Three of these stand 120° apart on the rim of a diffusion pump's jet base, where they carry and centre the stage above. The rim is 22 mm wide, with an outer radius of 374 mm, and is flat on top but for an 8 mm rounded corner that leads into a straight wall below. The stage's shoulder must lie 10 mm above the rim, and its skirt hangs outside at 380 mm inner radius, with a 6 mm radius in the corner between them. Vapour at about 240 °C flows through both gaps and should be disturbed little. The load from above is about 37 kg, and the stage must lift off by hand for cleaning. That makes 180 a year.

One small angle can do both jobs: its top leg sets the height and its side leg centres the skirt. Laser cut from 4 mm S235, the whole profile comes from a single cut, so the two gaps don't depend on a bend. It is welded to the rim and plated with it.

The top leg is 10 mm high and reaches 20 mm in over the rim. The side leg is 5.5 mm thick in a 6 mm gap, which leaves 0.5 mm for the spun skirt to slip on. It hangs 14 mm down the wall, for weld length and to guide the skirt.

The outer top corner has a 7 mm radius, so it clears the 6 mm radius inside the stage and the shoulder sits flat.

Standing edge-on, three spacers block 12 mm of a 2,370 mm circumference, or 0.5% of the nozzle.

The part in CadQuery (millimetres):

```python
"""Base spacer."""

import cadquery as cq

SLIP_GAP = 0.5  # a side, round rolled and spun pieces; what is welded into one is sized to its measured bore
JET_CORNER = 6
RIM_W = 20
NOZZLE_RISE = 10
BASE_GAP = 6
SPACER_T = 4
gap = BASE_GAP

leg = gap - SLIP_GAP
spacer = (
    cq.Workplane("XY")
    .polyline([(0, 0), (0, -14), (leg, -14), (leg, NOZZLE_RISE), (-RIM_W, NOZZLE_RISE), (-RIM_W, 0)])
    .close()
    .extrude(SPACER_T)
    .edges("|Z and >X and >Y")
    .fillet(JET_CORNER + 1)
)

result = spacer
```
